A fan winding has to be joined to the circuit board above it, and the board held in place. Each fan has three equal pins: two take the winding's ends, and the third only holds the board. So we need 1,500,000 a year. Take the pin's foot as z = 0.

The foot presses into a plastic hole 1.09 mm across and 1.9 mm deep. On the two winding pins, three wraps of 0.63 mm copper wire go round above that and are soldered. The board lies from z 4 to z 5, with a 1.4 mm hole, and is soldered on top. Fixed ribs start at z 7.5. The pin carries up to 3.7 A at 12 V, close to hot coils.

The pin has to conduct, take solder twice and grip in plastic. Brass C260 wire does this and can be cut and pointed at both ends in one blow; tin plating then keeps it solderable.

At 1.1 mm diameter the section is 0.95 mm², so 3.7 A gives 3.9 A/mm², low beside the winding wire. The diameter is also 0.01 mm over its hole, for the press, and leaves 0.15 mm all round in the board for solder.

The length of 6.2 mm is a sum: 1.9 mm in the plastic, 2.1 mm for wraps that need 1.9 mm, 1 mm through the board and 1.2 mm above it for the joint. It ends 1.3 mm short of the ribs. Chamfers of 0.15 mm start its ends into the two holes.

CAD program (CadQuery, mm):

```python
"""Terminal pin."""

import cadquery as cq

PIN_D = 1.1
PIN_L = 6.2
PIN_CHAMFER = 0.15

result = (
    cq.Workplane("XY")
    .circle(PIN_D / 2)
    .extrude(PIN_L)
    .edges("%CIRCLE")
    .chamfer(PIN_CHAMFER)
)
```
